The feed chains of a drilling rig pull on its carriage through this part. It sits on the flat back of a 25 mm steel plate, which is the datum. Two threaded M30 chain ends pass through it, parallel to the plate, with their axes 41 mm from it and 78 mm apart. Each has a nut on both faces, 46 mm across flats, to set the chain's length.

Space is tight: the mast's face runs past 85 mm from the plate, and the part travels between guide blocks 160 mm apart. Along the chains there is plenty of room above the plate, but the plate has openings. On the side away from the chain, two windows for the spanner begin 65 mm from the part's middle, with 90 mm of plate between them. At the lower of the two parts, two tapped M16 holes, 110 mm apart, go through the plate on the chain's side, also 65 mm from the part's middle.

The pull is up to 200 kN, shared by both chains, and it comes and goes with every stroke. Each carriage needs two, so we make 24 a year.

With 85 mm of depth and 160 mm of width, a solid block is stronger and cheaper than a lug built up from plates. I saw it from S355 flat bar, 80 × 150 mm, which leaves 5 mm to the mast and 5 mm to each guide block.

The free direction is along the chains, so the strength goes there, with a length of 120 mm. The pull acts 41 mm from the plate: 200 kN × 41 mm = 8.2 kNm. On a root of 150 × 120 mm that is only 23 MPa, and the weld all round gets a long base.

Round a square-edged foot, though, that weld would lack room at the ends: the windows begin 5 mm from one, and at the lower part the M16 holes reach 3 mm under the other. So I mill a bevel of 12 mm × 45° all round the foot, and the weld fills it flush, within the block's outline. A weld 12 mm deep takes 40 MPa in bending and 34 MPa in shear. The bevel ends 29 mm from the holes' axes, so the nuts, 26.6 mm to their corners, keep their whole seats.

I ask the plate's designer to have those two M16 holes drilled and tapped after welding. Each still cuts up to 3 mm into the weld's edge. Together they take 52 of its 5904 mm², under 1%, at the end that the pull presses against the plate.

Two 31 mm holes let the M30 shanks slide while the nuts set them. At 78 mm apart, the nuts' corners clear each other by 25 mm.

The part in CadQuery (millimetres):

```python
"""Chain lug. The origin is midway between the holes, at half their length; z runs along the chains, and the plate's back lies at x = -41."""

import cadquery as cq

SIDES = (-1, 1)
CHAIN_Y = 39
OUTER_STRAND_X = 456
ANCHOR_D = 30
LUG_L = 120
LUG_BEVEL = 12  # all round the foot: the weld fills it flush, within the block's outline
SLIDE_X = 390
SLIDE_T = 25
SLIDE_BACK = SLIDE_X + SLIDE_T

result = (
    cq.Workplane("XY", origin=(SLIDE_BACK - OUTER_STRAND_X, 0, 0))
    .box(80, 150, LUG_L, centered=(False, True, True))
    .faces("<X")
    .edges()
    .chamfer(LUG_BEVEL)
    .copyWorkplane(cq.Workplane("XY", origin=(0, 0, LUG_L / 2)))
    .pushPoints([(0, s * CHAIN_Y) for s in SIDES])
    .hole(ANCHOR_D + 1)
)
```
